This body carries the display of a rack power supply and tilts out of a fixed base. Datum: middle of the base's back; x right, y up, z forward, in mm.

- Tilts 12°, lower edge outward, about an axis along x at y 35, z 25.5.
- Base: rim at z 25.5, 70 square outside and 66.8 inside, narrowing 0.5° a side; floor at z 4.2. The rim's inner edge has a 0.4 chamfer, which clears a 0.6 root radius under this part's flange.
- Four 3 mm pins, 6 long, run inward from x ±35 through slots in the base, at y 25, z 14 and y -19, z 10.5.
- A rubber pad, 5 × 1.6, rubs on each side wall at y 0, z 13.
- A board 62.4 square lies with its back at z 20, with parts on the middle of that back.
- Three 2.2 screws enter from behind at (-25, 27), (25, 27) and (0, -24).
- A ring 70 square, corners 5, sits on it at z 27.3.
- Keys as low as y -27.5 are pressed with 2.5 N.
- Flame-retardant; 4,000 a year.

With this many seats in one piece, I mould it in flame-retardant PC-ABS. It parts at the front rim, and a slide on each side forms the pin holes and pad seats.

The skirt is 66.4 square at the base's rim, which leaves 0.2 a side. Its underside follows an arc about the tilt axis and rises 2.6 toward the back, 0.2 of it draft. A straight one would swing about 2 mm into the base.

A 1.6 deck carries the board. The pocket's floor has 0.6 root radii and still leaves a flat of 62.5 for it. A window of 52 × 36 passes the parts on its back.

Ribs thicken the skirt to about 3.4 at the pins, which more than doubles the grip of its 1.4 wall. The pads sit in recesses and stand about 0.5 proud, so the base squeezes them.

The lowest keys put 2.5 × 62.5 = 156 N·mm on the tilt. Whether the pads hold that is to be tested.

The model, in build123d:

```python
"""Display housing."""

import math
from build123d import *

RIGHT = (1, 0, 0)
UP = (0, 0, 1)
BOTH = (-1, 1)
HANGING = (Align.CENTER, Align.CENTER, Align.MAX)
ROOT_R = 0.6
KNURL_FIT = 0.03  # on a knurled pin's plain diameter; the raised knurl that grips is not drawn
SEAM = 0.2
POD = 70
POD_R = 5
POD_WALL = 1.6
BASE_RIM = 25.5
POD_RIM = 27.3
POD_GUIDES = ((25, 14), (-19, 10.5))
POD_PIN = 3
SKIRT, SKIRT_R = POD - 2 * (POD_WALL + SEAM), POD_R - POD_WALL - SEAM
SKIRT_T, SKIRT_BACK, SKIRT_RIB, DECK_Z = 1.4, 7.5, (3.6, 7), 20
TILT_PAD, TILT_PAD_Z, TILT_PAD_SEAT = (5, 1.6), 13, 1.2
POD_SCREWS, DECK_WINDOW = ((-25, 27), (25, 27), (0, -24)), (52, 36)


def at(x, y, z, way=UP):
    """A place whose z axis points that way, with its y axis upright where it can be."""
    across = Vector(UP).cross(Vector(way)) if way[2] == 0 else Vector(RIGHT)
    return Plane((x, y, z), x_dir=across, z_dir=way).location


POD_PINS = [at(s * POD / 2, y, z, (-s, 0, 0)) for y, z in POD_GUIDES for s in BOTH]
TILT_PADS = [at(s * (SKIRT / 2 - TILT_PAD_SEAT), 0, TILT_PAD_Z, (-s, 0, 0)) for s in BOTH]


def plane_z(z):
    return Plane.XY.offset(z)


def panel(plane, w, h, r=0, spots=((0, 0),)):
    """Rectangles about the spots, with rounded corners if r is given."""
    with BuildSketch(plane) as sketch:
        with Locations(*spots):
            RectangleRounded(w, h, r) if r else Rectangle(w, h)
    return sketch.sketch


def discs(plane, d, spots=((0, 0),)):
    with BuildSketch(plane) as sketch:
        with Locations(*spots):
            Circle(d / 2)
    return sketch.sketch


def pierce(places, d, depth=4):
    with Locations(*places):
        Hole(d / 2, depth)


def housing_pocket():
    """The room behind the deck. Ribs on its sides take the pins and the pads."""
    (rib, rib_w), bore, deck, chin = SKIRT_RIB, SKIRT - 2 * SKIRT_T - SEAM, DECK_Z - POD_WALL, 2.4
    with BuildPart() as pocket:
        extrude(panel(plane_z(SKIRT_BACK), bore, bore - chin, SKIRT_R - SKIRT_T, [(0, chin / 2)]), deck - SKIRT_BACK, taper=0.5)
        fillet(pocket.edges().group_by(Axis.Z)[-1], ROOT_R)
        ribs = [(s * SKIRT / 2, y) for s in BOTH for y, _ in (*POD_GUIDES, (0, TILT_PAD_Z))]
        extrude(panel(plane_z(deck), 2 * rib, rib_w, 1, ribs), SKIRT_BACK - deck, taper=0.5, mode=Mode.SUBTRACT)
    return pocket.part


bore, deck, reach, pocket = SKIRT - 2 * SKIRT_T + SEAM, DECK_Z - POD_WALL, (POD + SKIRT) / 2, housing_pocket()
with BuildPart() as housing:
    for z in (BASE_RIM, deck, SKIRT_BACK):  # the skirt's underside follows an arc about the pivot
        draft, lift = (BASE_RIM - z) / 100, reach - math.sqrt(reach ** 2 - (BASE_RIM - z) ** 2)
        with BuildSketch(plane_z(z)), Locations((0, lift / 2)):
            RectangleRounded(SKIRT - 2 * draft, SKIRT - 2 * draft - lift, SKIRT_R)
    loft(ruled=True)
    extrude(panel(plane_z(POD_RIM), POD, POD, POD_R), BASE_RIM - POD_RIM)
    fillet(housing.faces().filter_by(Plane.XY).sort_by(Axis.Z)[-2].inner_wires()[0].edges(), ROOT_R)
    extrude(panel(plane_z(POD_RIM), bore, bore, SKIRT_R - SKIRT_T), DECK_Z - POD_RIM, taper=0.5, mode=Mode.SUBTRACT)
    fillet(housing.edges(Select.LAST).group_by(Axis.Z)[0], ROOT_R)
    add(pocket, mode=Mode.SUBTRACT)
    extrude(panel(plane_z(deck), *DECK_WINDOW, 3), POD_WALL, mode=Mode.SUBTRACT)
    extrude(discs(plane_z(deck), 2.4, POD_SCREWS), POD_WALL, mode=Mode.SUBTRACT)
    pierce(POD_PINS, POD_PIN - KNURL_FIT, 7)
    with Locations(*TILT_PADS):
        Cylinder(TILT_PAD[0] / 2 + SEAM, TILT_PAD[1], align=HANGING, mode=Mode.SUBTRACT)

result = housing.part
```
